- Carries the driven end of a washing brush's roller and brings in its torque: 6.4 N m, with peaks of 12.8.
- All lengths are from the end of the roller's tube, outwards.
- The roller's end plug has a 20 mm bore, from -40 to 2 mm. A 6 mm pin crosses it at -31.25 mm.
- A self-aligning bearing of 15 mm bore sits from 14 to 28 mm. It must locate the roller both ways.
- A chain sprocket, bore 15 mm, has its teeth at 55.4 mm and its hub toward the roller, back to 33 mm. It takes a 5 x 5 x 20 mm key.
- The chain's peak pull is 560 N.
- A cover closes the space at 70 mm.
- Water and grit reach the roller's side. 400 a year.

The chain pulls 34.4 mm outside the bearing's middle, so bending governs: 560 x 34.4 = 19.3 N m. On the 15 mm that bearing and sprocket fix, that gives 19,300 / 331 = 58 MPa. At the circlip groove, 14.3 mm across, it is 53 MPa. Stainless 303 carries this turning load, resists the water and machines well.

The shaft is turned, 100 mm long. Its inner part is 19.96 mm across and slides into the plug. A 6 mm cross hole takes the pin, which passes the peak torque as 12.8 / 0.02 = 640 N on each side.

The step down to 15 mm is the bearing's shoulder, at 14 mm. The journal is 15.01 mm, a light press, because the inner ring turns with the shaft. A groove at 28 mm takes a circlip, so shoulder and clip hold the roller both ways.

Beyond that the shaft drops to 14.98 mm, so the sprocket slides on. The keyseat, 3 mm deep, is milled from 36 to 56 mm, and the end stops 10 mm short of the cover.

The part in FreeCAD (millimetres):

```python
"""Roller shaft."""

import FreeCAD as App
import Part
from FreeCAD import Vector

BRUSH_L = 1400
TUFT_PITCH = 12.5
CROSS_PIN_Y = BRUSH_L / 2 - 2.5 * TUFT_PITCH
BRUSH_SHAFT = 15
SHAFT_END = 760
KEY_Y = 746
BRUSH_BEARING_Y = 714
PLUG_L = 40
BEARINGS = {"6002": (15, 32, 9), "2202": (15, 35, 14), "6004": (20, 42, 12)}
JOURNAL = {number: bore / 2 + 0.005 for number, (bore, _, _) in BEARINGS.items()}  # k5 shafts, where they turn
SHAFT_CLIP = (14.3, 1.1)  # the groove for DIN 471 15 x 1
X = Vector(1, 0, 0)
Z = Vector(0, 0, 1)


def chamfered(profile):
    """A turned half section, (radius, z) or (radius, z, chamfer), as plain points."""
    spots, points = [Vector(p[0], 0, p[1]) for p in profile], []
    for k, (p, spot) in enumerate(zip(profile, spots)):
        near = (spots[k - 1], spots[(k + 1) % len(spots)])
        points += [spot + (n - spot).normalize() * p[2] for n in near] if len(p) > 2 else [spot]
    return points


def turn(profile, grooves=()):
    """A body of revolution about z, less its grooves (diameter, z from, z to)."""
    points = chamfered(profile)
    body = Part.Face(Part.makePolygon(points + points[:1])).revolve(Vector(0, 0, 0), Z, 360)
    for d, z0, z1 in grooves:
        ring = Part.makeCylinder(d / 2 + 10, z1 - z0, Vector(0, 0, z0))
        body = body.cut(ring.cut(Part.makeCylinder(d / 2, z1 - z0, Vector(0, 0, z0))))
    return body


BRUSH_BEARING_W = BEARINGS["2202"][2]
PIN_Z = CROSS_PIN_Y - BRUSH_L / 2
ROLLER_SHOULDER = BRUSH_BEARING_Y - BRUSH_L / 2
ROLLER_CLIP_Z = ROLLER_SHOULDER + BRUSH_BEARING_W
ROLLER_SHAFT = [(0, -PLUG_L), (9.98, -PLUG_L, 1), (9.98, ROLLER_SHOULDER, 0.3), (JOURNAL["2202"], ROLLER_SHOULDER), (JOURNAL["2202"], ROLLER_CLIP_Z + 3),
                (BRUSH_SHAFT / 2 - 0.01, ROLLER_CLIP_Z + 4), (BRUSH_SHAFT / 2 - 0.01, SHAFT_END - BRUSH_L / 2, 0.8), (0, SHAFT_END - BRUSH_L / 2)]
ROLLER_GROOVE = [(SHAFT_CLIP[0], ROLLER_CLIP_Z, ROLLER_CLIP_Z + SHAFT_CLIP[1])]  # the drive end locates the roller
KEY_W, KEY_L, KEY_DEPTH = 5, 20, 3  # DIN 6885 A


def keyseat(radius, z):
    """The seat of a key in a shaft, on its +x side."""
    x, r, h = radius - KEY_DEPTH, KEY_W / 2, KEY_L / 2
    a, b = Vector(x, -r, z - h + r), Vector(x, -r, z + h - r)
    c, d = Vector(x, r, z + h - r), Vector(x, r, z - h + r)
    wire = Part.Wire([
        Part.LineSegment(a, b).toShape(),
        Part.Arc(b, Vector(x, 0, z + h), c).toShape(),
        Part.LineSegment(c, d).toShape(),
        Part.Arc(d, Vector(x, 0, z - h), a).toShape(),
    ])
    return Part.Face(wire).extrude(X * KEY_W)


shaft = turn(ROLLER_SHAFT, ROLLER_GROOVE)
shaft = shaft.cut(keyseat(BRUSH_SHAFT / 2, KEY_Y - BRUSH_L / 2))
shaft = shaft.cut(Part.makeCylinder(6 / 2, 21, Vector(10, 0, PIN_Z), -X))

result = shaft
Part.show(result)
```
